A nitrogen balancer on a robot arm has a sliding rod. This part closes the barrel where the rod comes out, guides the rod and holds the seals.

- Datum: the barrel's end face. From it inward the barrel has an M85 × 2 thread 28 mm long, then an Ø82 land from 34 to 54 mm, then an Ø80 bore. Its outside is Ø100.
- A guard with a Ø104 bore slides over the joint.
- The chromed rod is Ø69.92 and moves 124 mm.
- Seals to house: rod seal 70 × 76 × 8, wiper 70 × 78 × 6, O-ring 76 × 3.5 with a PTFE back-up ring 1.4 mm thick.
- Gas at up to 230 bar, 0 to 45 °C, dust outside.
- If the rod runs fully out, its piston strikes the inner end with 46 kN.
- Production: 150 a year.

The rod needs a bearing and the barrel a plug. Phosphor bronze does both in one piece, so there is no separate bush. It is turned from hollow bar, with thread, grooves and guide bore in one chucking to keep them in line.

The body is 85 mm long with a Ø100 head of 15 mm. The wiper sits at the outer face and the rod seal 26 mm in. Behind the seal about 50 mm of Ø70 bore guides the rod, with 0.08 mm of clearance.

The O-ring groove has an Ø76.4 floor, which squeezes the 3.5 mm cord to 2.8 mm in the land. It is 6.2 mm wide, so the back-up ring fits on the side away from the gas and keeps the rubber out of the gap at 230 bar. Under the groove 3.2 mm of wall remains, so the rod seal's groove is placed elsewhere along the bore. Two Ø5 holes in the head take a pin spanner.

The model, in CadQuery:

```python
"""Gland, drawn along z from the outer face of its head inward; the barrel's end face is at z = 15."""

import cadquery as cq

PLAY = 0.04  # off the radius of the O-ring's land, so 0.08 on its diameter
LEAD = 1  # lead-in of bores and spigots
BARREL_D = 100
BARREL_THREAD = 85
ROD_D = 70
GLAND_HEAD = 15
GLAND_LENGTH = 85


def tube(inner, outer, start, end):
    """A ring, or with inner = 0 a cylinder."""
    ring = cq.Workplane("XY", origin=(0, 0, start)).circle(outer)
    if inner:
        ring = ring.circle(inner)
    return ring.extrude(end - start)


THREAD_LENGTH = 28
SEAL_LAND = 54
SEAL_D = 82
SEAL_GROOVE = (SEAL_D / 2 - 2.8, 40, 44.8)
BACK_UP_RING = (2 * SEAL_GROOVE[0], SEAL_D, 1.4)  # behind the O-ring, on the side away from the gas
BACK_UP_AT = SEAL_GROOVE[1] - BACK_UP_RING[2]
ROD_SEAL, WIPER = (ROD_D, 76, 8), (ROD_D, 78, 6)
ROD_SEAL_AT = 26


def plug_profile(shoulder):
    """What screws into the barrel: the thread M85 x 2, and the land of the O-ring."""
    land = (SEAL_D - 2 * PLAY) / 2
    return [(BARREL_THREAD / 2, shoulder), (BARREL_THREAD / 2, shoulder + THREAD_LENGTH - 2), (land, shoulder + THREAD_LENGTH),
            (land, shoulder + SEAL_LAND - 4), (land - 1.5, shoulder + SEAL_LAND - 2)]


def plug_grooves(shoulder):
    """Radius, from and to: the thread's relief, and the groove of the O-ring and its back-up ring."""
    return [(BARREL_THREAD / 2 - 1.6, shoulder, shoulder + 4.15), (SEAL_GROOVE[0], shoulder + BACK_UP_AT, shoulder + SEAL_GROOVE[2])]


OUTSIDE = [(BARREL_D / 2 - 1, 0), (BARREL_D / 2, 1), (BARREL_D / 2, GLAND_HEAD), *plug_profile(GLAND_HEAD),
           (plug_profile(GLAND_HEAD)[-1][0], GLAND_LENGTH)]
INSIDE = [(WIPER[1] / 2, 0), (WIPER[1] / 2, WIPER[2]), (ROD_D / 2, WIPER[2]), (ROD_D / 2, GLAND_LENGTH - LEAD),
          (ROD_D / 2 + LEAD, GLAND_LENGTH)]

gland = cq.Workplane("XZ").polyline(OUTSIDE + INSIDE[::-1]).close().revolve(360, (0, 0), (0, 1))

spanner = cq.Workplane("XY").pushPoints([(44.5, 0), (-44.5, 0)]).circle(5 / 2).extrude(7)
gland = gland.cut(spanner)

for radius, start, stop in plug_grooves(GLAND_HEAD):
    gland = gland.cut(tube(radius, 60, start, stop))
gland = gland.cut(tube(0, ROD_SEAL[1] / 2, ROD_SEAL_AT, ROD_SEAL_AT + ROD_SEAL[2]))

result = gland
```
